Above the steering beam of a skateboard truck sits a second rubber spring, clamped by the kingpin's nut. It helps to centre the beam and keeps the stack tight. Heights are from the floor of its seat in the beam.

The seat is 25.2 mm across. A steel cup washer presses down from above, with its flat floor 9.7 mm up. The washer's rim slopes down and outward at 42° to the kingpin and is 21 mm wide inside at its mouth. The kingpin is 9.5 mm thick and tilts up to 20° against the beam.

The bushing below shares the clamping equally. With the nut one turn looser, 1.06 mm, neither may rattle. It lives outdoors and must be cheap to replace. Plan for 60,000 a year.

The two ends ask for different widths: a 25.2 mm seat below and a washer with a 21 mm mouth above. So the bushing is a cone, 24.6 mm wide at the seat and 21.5 mm at its shoulder, 8.2 mm up. From there a steep chamfer runs in to 16.5 mm at the top, nearly parallel to the washer's rim, so the rubber goes into the cup without being pinched.

The side between is a slight bulge, which keeps more rubber than a straight cone.

The free height is 10.5 mm, so the 9.7 mm gap squeezes it by 0.8. A turn of the nut gives back about 0.53 mm to each bushing, and it stays tight.

I injection mould it in 92A polyurethane for cost, parted at the wide end. The 9.8 mm bore opens by 1° a side toward that end so that the core pin draws.

CAD program (CadQuery, mm):

```python
"""Upper bushing. A bulging cone, from the wide end that lies in the beam's seat."""

from math import atan2, radians, tan
import cadquery as cq

SOFT_DRAFT = 1
BUSHING_D = 24.6
UPPER_H = 10.5
CONE_D = 21.5
BUSHING_BORE = 9.8
CONE_TOP_D = 16.5
CONE_CHAMFER = 2.3
SOFT_SLOPE = tan(radians(SOFT_DRAFT))

r, bore, shoulder = BUSHING_D / 2, BUSHING_BORE / 2, UPPER_H - CONE_CHAMFER

# The side leaves the wide end at the soft draft and bulges out from its chord.
inset = r - CONE_D / 2
bulge = tan((atan2(inset, shoulder) - radians(SOFT_DRAFT)) / 2)
side_middle = (r - inset / 2 + bulge * shoulder / 2, shoulder / 2 + bulge * inset / 2)

bushing = (
    cq.Workplane("XZ")
    .moveTo(r, 0)
    .threePointArc(side_middle, (CONE_D / 2, shoulder))
    .lineTo(CONE_TOP_D / 2, UPPER_H)
    .lineTo(bore, UPPER_H)
    .lineTo(bore + UPPER_H * SOFT_SLOPE, 0)
    .close()
    .revolve(360, (0, 0, 0), (0, 1, 0))
)

result = bushing
```
